A helicopter's tail blades change pitch when a slider moves along the spinning tail shaft. This sleeve is the slider's core.

Datum: the inner face of the control bearing, at mid-stroke; plus is toward the rotor hub.

1. It slides 5 mm each way on a hardened, ground 6 mm shaft and turns with it at 6,280 rpm.
2. It carries a bearing of 8 x 16 x 5 mm from 0 to 5 mm, and next to it a cross-piece with an 8.02 mm bore, from 5 to 19.5 mm. The two must not shift along it.
3. The control force, up to 170 N, acts along the shaft but 20 mm off its axis. The slider must not jam.
4. At mid-stroke a fixed bearing stands at −13.5 mm and the rotor hub at 34 mm.
5. Dust, and little lubrication.
6. 24 a year.

The off-centre force decides the length. It tips the sleeve, and the friction at its two ends resists the motion. A sleeve of length L jams when the friction coefficient reaches L / (2 × 20 mm). At 33 mm that is 0.8, far above brass on ground steel. A sleeve only as long as the cross-piece would jam at 0.36, which dust could bring near.

It therefore runs from −7 to 26 mm, and at the ends of the stroke still clears the bearing by 1.5 mm and the hub by 3 mm.

Brass runs on a hardened shaft with little grease and wears before the shaft does. The sleeve is turned from bar and reamed to 6.05 mm. Outside it is 7.99 mm, to slip into the bearing and to be bonded in the cross-piece. A 10 mm collar, 1 mm thick, stops the bearing on its inner side, and the cross-piece stops it on the other.

The model, in CadQuery:

```python
"""Slider sleeve."""

import cadquery as cq

LEAD_IN = 0.3

SHAFT_D = 6
SLEEVE_D = 7.99
SLEEVE_FROM, SLEEVE_TO = -7, 26  # long enough not to jam under the control force, 20 mm off the shaft's axis
SLEEVE_PROFILE = [
    (SHAFT_D + 0.05, SLEEVE_FROM),
    (SLEEVE_D, SLEEVE_FROM),
    (SLEEVE_D, -1),
    (10, -1),
    (10, 0),
    (SLEEVE_D, 0),
    (SLEEVE_D, SLEEVE_TO - LEAD_IN),
    (SLEEVE_D - 0.4, SLEEVE_TO),
    (SHAFT_D + 0.05, SLEEVE_TO),
]

# closed profile of (diameter, z), revolved about the z axis
result = (
    cq.Workplane("XZ")
    .polyline([(d / 2, z) for d, z in SLEEVE_PROFILE])
    .close()
    .revolve(360, (0, 0, 0), (0, 1, 0))
)
```
